The thumb piece of an over-centre latch on a grill. Datum: the bowl's wall; x stands off it, z runs up it; positions are for the shut latch.
- Base: a channel 14 mm wide with a 3 mm pin at x = 7.5, z = 10. The pin steps down to 2.2 mm at its far end, where it is riveted to the lever.
- The base's stop fingers stand at x = 12.5, from z = −12 to −7.5.
- A sprung bail of 2.2 mm wire hangs in the lever at x = 6, z = −5, one end from each side, and pulls up to 150 N.
- With the lid off it swings outward and up by 159°, where it comes to rest on the bowl.
- The lid's rim overhangs above z = 24.
- A thumb presses or pulls with up to 40 N.
- Outdoors; 300,000 a year.

Forty newtons at the tip decide the material. About 20 mm from the root, on a tail 11.4 mm wide and 1.2 mm thick, they give 40 × 19.5 / 2.74 = 285 MPa. Soft DC01 can yield below that, so the strip is DC01 in temper C390. It is folded in a progressive die and nickel plated.

The lever is a channel 17 mm wide, which clears the base by 0.3 mm a side. The near cheek has a 3.2 mm hole for the pin, the far one 2.3 mm for its tail. Two 2.6 mm eyes take the wire.

The back stops at z = 7. Carried up to the top of the cheeks, its corner would reach 7.9 mm from the pin, which is only 7.5 mm off the wall, and the lever could not swing right over.

The tail ends 39.5 mm below the pin, against 15 mm for the eyes. It leans in towards the wall but leaves about 8 mm for a fingertip.

CAD program (OpenSCAD, mm):

```openscad
// Latch lever.

$fn = 96;

LATCH_T = 1.2;
LATCH_BEND = 1;
PIN_X = 7.5;
PIN_Z = 10;
EYE_X = 6;
EYE_Z = -5;
EYE_D = 2.6;
LEVER_W = 17;
LEVER_H = 14;
LEVER_LOW = -10;
LEVER_TOP = 7;
CHEEK_X = 2.3;
CHEEK_TOP = 14.5;
CHEEK_FRONT = 11;
TAIL_W = 11.4;
TAIL_CORNER = 4;
TAIL_BEND = 2;
eps = 0.01;
// The tail starts eps inside the lever's back wall.
TAIL_PATH = [[LEVER_H, LEVER_LOW + eps], [LEVER_H, -13], [11.5, -16.5], [9, -29.5]];
PIN_HOLE = 3.2;
PIN_TAIL_D = 2.2;
PIN_TAIL_HOLE = PIN_TAIL_D + 0.1;

// [x, y, radius] corners
CHEEK = [
    [CHEEK_X, LEVER_LOW, 2],
    [CHEEK_X, CHEEK_TOP, 4],
    [CHEEK_FRONT, CHEEK_TOP, 4],
    [CHEEK_FRONT, LEVER_TOP, 0.6]
];

function xy(p) = [p.x, p.y];
function unit(v) = v / norm(v);

// The arc that rounds corner b, on the way from a to c.
function corner_arc(a, b, c, r) =
    let (
        d = unit(b - a),
        e = unit(c - b),
        turn = atan2(cross(d, e), d * e),
        side = sign(turn),
        heading = atan2(d.y, d.x),
        centre = b - d * r * tan(abs(turn) / 2) + side * r * [-d.y, d.x],
        steps = max(1, ceil($fn * abs(turn) / 360))
    )
    [for (i = [0 : steps])
        let (h = heading + turn * i / steps)
        centre + side * r * [sin(h), -cos(h)]];

// A polygon of [x, y, radius] corners; radius 0 keeps a corner sharp.
module rounded_polygon(corners) {
    n = len(corners);
    polygon([
        for (i = [0 : n - 1])
            let (b = corners[i])
            each b[2] == 0
                ? [xy(b)]
                : corner_arc(xy(corners[(i + n - 1) % n]), xy(b), xy(corners[(i + 1) % n]), b[2])
    ]);
}

// A U of latch strip along z, with its outer face at x = back and its open side at x = edge.
module channel(back, edge, width, low, top) {
    outer_y = width / 2;
    inner_y = outer_y - LATCH_T;
    translate([0, 0, low])
        linear_extrude(top - low)
            rounded_polygon([
                [edge, -outer_y, 0],
                [back, -outer_y, LATCH_BEND + LATCH_T],
                [back, outer_y, LATCH_BEND + LATCH_T],
                [edge, outer_y, 0],
                [edge, inner_y, 0],
                [back - LATCH_T, inner_y, LATCH_BEND],
                [back - LATCH_T, -inner_y, LATCH_BEND],
                [edge, -inner_y, 0]
            ]);
}

// A side outline extruded both ways along y, with its corners [x, z, radius] rounded.
module side_view(corners, half_width) {
    rotate([90, 0, 0])
        linear_extrude(2 * half_width, center = true)
            rounded_polygon(corners);
}

// The bent strip below the lever, with its outer face along TAIL_PATH.
module tail() {
    last = len(TAIL_PATH) - 1;
    normals = [
        for (i = [0 : last - 1])
            let (d = unit(TAIL_PATH[i + 1] - TAIL_PATH[i]))
            [d.y, -d.x]
    ];
    inner = [
        for (i = [0 : last])
            let (m = normals[max(i - 1, 0)], n = normals[min(i, last - 1)])
            TAIL_PATH[i] + (m + n) * (LATCH_T / (1 + m * n))
    ];
    outer_r = [0, TAIL_BEND + LATCH_T, TAIL_BEND, 0];
    inner_r = [0, TAIL_BEND, TAIL_BEND + LATCH_T, 0];

    difference() {
        side_view(concat(
            [for (i = [0 : last]) [TAIL_PATH[i].x, TAIL_PATH[i].y, outer_r[i]]],
            [for (i = [last : -1 : 0]) [inner[i].x, inner[i].y, inner_r[i]]]
        ), TAIL_W / 2);
        tail_corners();
    }
}

// What the rounded corners take off the free end of the tail, square to the strip.
module tail_corners() {
    end = TAIL_PATH[len(TAIL_PATH) - 1];
    up = TAIL_PATH[len(TAIL_PATH) - 2] - end;
    translate([end.x, 0, end.y])
        rotate([0, atan2(up.x, up.y), 0])
            for (side = [0, 1])
                mirror([0, side, 0])
                    translate([-LATCH_T - eps, 0, 0])
                        rotate([90, 0, 90])
                            linear_extrude(LATCH_T + 2 * eps)
                                translate([TAIL_W / 2 - TAIL_CORNER, 0])
                                    difference() {
                                        translate([0, -eps])
                                            square(TAIL_CORNER + eps);
                                        translate([0, TAIL_CORNER])
                                            circle(r = TAIL_CORNER);
                                    }
}

module eye() {
    translate([EYE_X, 0, EYE_Z])
        rotate([90, 0, 0])
            cylinder(h = 2 * LEVER_W, d = EYE_D, center = true);
}

module pin_hole() {
    translate([PIN_X, 0, PIN_Z])
        rotate([90, 0, 0])
            cylinder(h = LEVER_W, d = PIN_HOLE);
}

module pin_tail_hole() {
    translate([PIN_X, 0, PIN_Z])
        rotate([-90, 0, 0])
            cylinder(h = LEVER_W, d = PIN_TAIL_HOLE);
}

module lever() {
    outline = concat(
        [[LEVER_H + eps, LEVER_LOW, 0]],
        CHEEK,
        [[LEVER_H + eps, LEVER_TOP, 0]]
    );
    difference() {
        intersection() {
            channel(LEVER_H, CHEEK_X - eps, LEVER_W, LEVER_LOW - eps, CHEEK_TOP + eps);
            side_view(outline, LEVER_W);
        }
        eye();
        pin_hole();
        pin_tail_hole();
    }
    tail();
}

lever();
```
